A gripper's vacuum generator has one suction port, but there are four suction cups. This part shares the vacuum among them.

- Generator, above: flat face with an 8 mm port in the middle and four M5 threads on a 40 mm circle at 45°, 135°, 225° and 315°.
- Cup plate, below: held by the same four screws, which pass through this part.
- Four tubes of 6 mm leave sideways, at 0°, 90°, 180° and 270°. Their push-in fittings have M5 threads 5 mm long and a sealing shoulder 10 mm across.
- Vacuum down to -50 kPa; no leak at the generator's face.
- The 170 N of the load run through the screws, not through this part's walls.
- Light, since it rides on the arm.

300 are needed a year.

All four outlets meet on the axis, so a disc with a central chamber does it: 6061, 56 mm across, 12 mm thick, turned and anodised. The chamber is 8 mm wide like the port and stops 2.5 mm above the bottom.

A fitting's sealing ring needs a flat face. Four flats are milled, 54 mm across. Each is nearly 15 mm wide and 12 mm high in the middle, enough for the 10 mm shoulder. Behind each, a drilled way runs in to the chamber, with an M5 thread at its mouth.

An O-ring of 12 x 1.5 mm seals the upper face. Vacuum pulls it inward, so its groove has an inner wall, 2 mm thick, to lean on. A depth of 1.15 mm squeezes the ring by 23%.

The screw holes lie midway between the outlets, with about 9 mm of metal between.

The part in CadQuery (millimetres):

```python
"""Manifold. Each port's sealing ring bears on a flat; the O-ring's groove has an inner wall, against which the vacuum draws it."""

import cadquery as cq

MANIFOLD_D = 56
MANIFOLD_T = 12
MANIFOLD_PCD = 40
MANIFOLD_FLATS, O_RING_GROOVE = 54, (12, 16.2, 1.15)  # across; bore, outside, depth
PITCH = {3: 0.5, 4: 0.7, 5: 0.8, 6: 1, 8: 1.25, 10: 1.5, 12: 1.75}
CLEAR = {3: 3.4, 4: 4.5, 5: 5.5, 6: 6.6, 8: 9, 10: 11}

PORT_ANGLES = (0, 90, 180, 270)
CUP_ANGLES = (45, 135, 225, 315)

bore, outside, deep = O_RING_GROOVE
manifold = (
    cq.Workplane("XY")
    .circle(MANIFOLD_D / 2)
    .extrude(-MANIFOLD_T)
    .edges("%CIRCLE")
    .chamfer(1)
    .intersect(cq.Workplane("XY").rect(MANIFOLD_FLATS, MANIFOLD_FLATS).extrude(-MANIFOLD_T))
    .faces(">Z")
    .workplane(origin=(0, 0, 0))
    .hole(8, MANIFOLD_T - 2.5)
    .faces(">Z")
    .workplane(origin=(0, 0, 0))
    .polarArray(MANIFOLD_PCD / 2, CUP_ANGLES[0], 360, len(CUP_ANGLES))
    .hole(CLEAR[5])
    .faces(">Z")
    .workplane(origin=(0, 0, 0))
    .circle(outside / 2)
    .circle(bore / 2)
    .cutBlind(-deep)
)

flat = cq.Workplane("YZ", origin=(MANIFOLD_FLATS / 2, 0, -MANIFOLD_T / 2))
port = flat.circle(5 / 2).extrude(-7).union(
    flat.circle((5 - PITCH[5]) / 2).extrude(-(MANIFOLD_FLATS / 2 - 3))
)
for angle in PORT_ANGLES:
    manifold = manifold.cut(port.rotate((0, 0, 0), (0, 0, 1), angle))

result = manifold
```
